Paper dust must not follow the screw into a ball nut, and the grease should stay inside. Design a wiper for each end of the nut, 3,000 a year.

It sits in the end cap, in a pocket 32 mm wide that runs from 14.6 mm below the screw's axis to 13 mm above it, with 1.2 mm corners. It has 2 mm between the cap's collar and the outer seal.

The screw is 15 mm outside and 12.5 mm at the root of its ball groove, with 10 mm lead. It turns at up to 2,550 rpm. Because the cap travels with the nut, the groove always crosses the wiper at the same place: 18° to the left of the top, seen from outside.

The wiper has to touch a turning screw lightly and hold some grease, which felt does. A flat pad 2 mm thick fills the gap and can be cut on a steel-rule die, a cheap tool for 3,000 pieces.

The outline is 31.7 × 27.3 mm, 0.15 mm smaller than the pocket on each side. The pocket keeps it from turning with the screw, which matters because of the lobe.

The bore is 14.6 mm, so the felt presses on the screw by 0.2 mm all round. A plain bore would leave the groove open as a path for dust. A lobe of 7 mm radius, 18° left of the top, therefore reaches 1.45 mm into the groove, so that the felt presses on the root by 0.2 mm too. A lobe only 0.8 mm deep would stay 0.45 mm off the root, and fine paper dust could pass under it. The lobe must also be broad, because the groove is 3.3 mm wide along the screw and the pad only 2 mm thick: with a radius of 3 mm, a gap about 0.1 mm high would stay open on each side of the lobe. At the pad's two faces the lobe presses on the groove's flanks by up to 0.7 mm, so the felt must be a soft one.

The model, in build123d:

```python
"""Screw wiper. A felt pad whose lobe runs in the screw's groove."""

from build123d import *

BLOCK_L = 81
LEAD = 10
SCREW_D = 15
CAP_T = 11
CORE_TOP = 13
CORE_BOTTOM = -14.6
CORE_R = 1.2
MOUTH_W = 32
WIPER_BITE = 0.2
WIPER_T, WIPER_PLAY, LOBE_R, LOBE_DEPTH = 2, 0.15, 7, 1.45  # the lobe presses on the groove's root, and is broad enough to close its sides
ON_BASE = (Align.CENTER, Align.MIN)
LOBE_ANGLE = 90 + 360 * (BLOCK_L / 2 + CAP_T - WIPER_T / 2) / LEAD  # where the groove passes the wiper

with BuildPart() as wiper:
    with BuildSketch():
        with Locations((0, CORE_BOTTOM + WIPER_PLAY)):
            RectangleRounded(MOUTH_W - 2 * WIPER_PLAY, CORE_TOP - CORE_BOTTOM - 2 * WIPER_PLAY, CORE_R, align=ON_BASE)
    extrude(amount=WIPER_T)
    with BuildSketch():  # the bore, less the lobe
        Circle(SCREW_D / 2 - WIPER_BITE)
        with PolarLocations(SCREW_D / 2 - LOBE_DEPTH + LOBE_R, 1, LOBE_ANGLE):
            Circle(LOBE_R, mode=Mode.SUBTRACT)
    extrude(amount=WIPER_T, mode=Mode.SUBTRACT)

result = wiper.part
```
